Soup sometimes gets past a serving robot's deck and lands on a level, painted steel plate. Electronics lie below two service windows in that plate. We want a barrier round each window.

Take the window's centre as datum. It is 234 mm long and 86 mm wide with 12 mm corners. On the side towards the robot's middle line a thicker plate begins 50 mm from the datum, so 7 mm of flat is free there. The other sides have more. Cross bars pass 30 mm above the plate.

The worst spill is half a litre, which spreads over about 0.1 m². Technicians reach through the window with hands, boards and screwdrivers, so the barrier mustn't narrow it or scratch anyone. It carries no load. Both sides of the robot need one: 600 a year.

Half a litre over 0.1 m² stands 5 mm deep. A rim 8 mm high leaves room for a splash or a slight tilt, and stays far below the bars at 30 mm.

I make it as a closed ring of foam with an adhesive back. The cells are closed, so it doesn't soak up the soup, and the ring has no joint to leak. Foam also gives way when a hand or a board brushes it, which a folded metal edge wouldn't.

The inside follows the window exactly, 234 x 86 mm with 12 mm corners, so the opening keeps its full size. The wall is 5 mm wide. That gives the adhesive a fair land and leaves 2 mm to the thicker plate. The outer corners are 17 mm, which keeps the width even all round.

A steel-rule die cuts it from sheet in one stroke. The ring is symmetrical, so one shape serves both windows.

The part in CadQuery (millimetres):

```python
"""Side coaming. The window's centre, the brief's datum, lies at X = -87, Y = 0; X runs along the window and Z = 0 is the top of the plate."""

import cadquery as cq

SIDE_WINDOW = (-87, 133, 234, 86, 12)
COAMING_W, COAMING_H = 5, 8


def service_opening(opening, wider=0, side=1):
    x, y, length, width, radius = opening
    return (
        cq.Workplane("XY", origin=(x, side * y, 0))
        .rect(length + 2 * wider, width + 2 * wider)
        .extrude(COAMING_H)
        .edges("|Z")
        .fillet(radius + wider)
    )


opening = SIDE_WINDOW

result = service_opening(opening, COAMING_W, side=0).cut(service_opening(opening, side=0))
```
